On an indoor robot, a front castor with an M10 x 20 threaded stem has to hang below a flat steel suspension arm 8 mm thick. Taking the castor's seat as the datum, the arm's underside is 49 mm above it, with a 10.5 mm hole in line with the stem; the wheel's axle is 35 mm below the datum and trails by 19 mm, and it may bring 200 N upward together with 100 N rearward when it strikes a door sill. A sliding plate passes close by, which leaves a 32 mm circle free round the stem's axis; 300 a year, dry rooms.

The piece is a spacer that must not rock, so its end faces matter most. At the arm the wheel's forces give 100 × 84 + 200 × 19 = 12.2 N m.

A round post of 24 mm keeps 4 mm clear of the free circle all round. The top screw has to hold about 12,200 / 12 = 1.0 kN to keep the post from tipping, which is little for an M10. The section round the bore sees about 9 MPa, so 6061-T6 is ample and light.

The thread runs M10 right through. The stem fills 20 of the 49 from below, and a 25 mm screw through the 8 mm arm reaches 17 from above, so 12 stays free between them. One tap does both ends in line. The post is turned and tapped off the bar, then the parted end is faced in a second chucking. Both ends have a 0.5 chamfer.

The part in CadQuery (millimetres):

```python
"""Castor post. Tapped M10 right through, for the castor's stem and the arm's screw."""

import cadquery as cq

FLOOR_Z = 60
WHEEL_D = 165
AXLE_Z = WHEEL_D / 2
CAP_GAP = 1
CARRIER_Z = AXLE_Z + CAP_GAP / 2
SADDLE_Z = 26
ARM_Z, CASTOR_POST_D = CARRIER_Z + SADDLE_Z, 24

post = (
    cq.Workplane("XY")
    .circle(CASTOR_POST_D / 2)
    .extrude(ARM_Z - FLOOR_Z)
    .edges("%CIRCLE")
    .chamfer(0.5)
    .faces(">Z")
    .workplane(origin=(0, 0, 0))
    .hole(10)
)

result = post
```
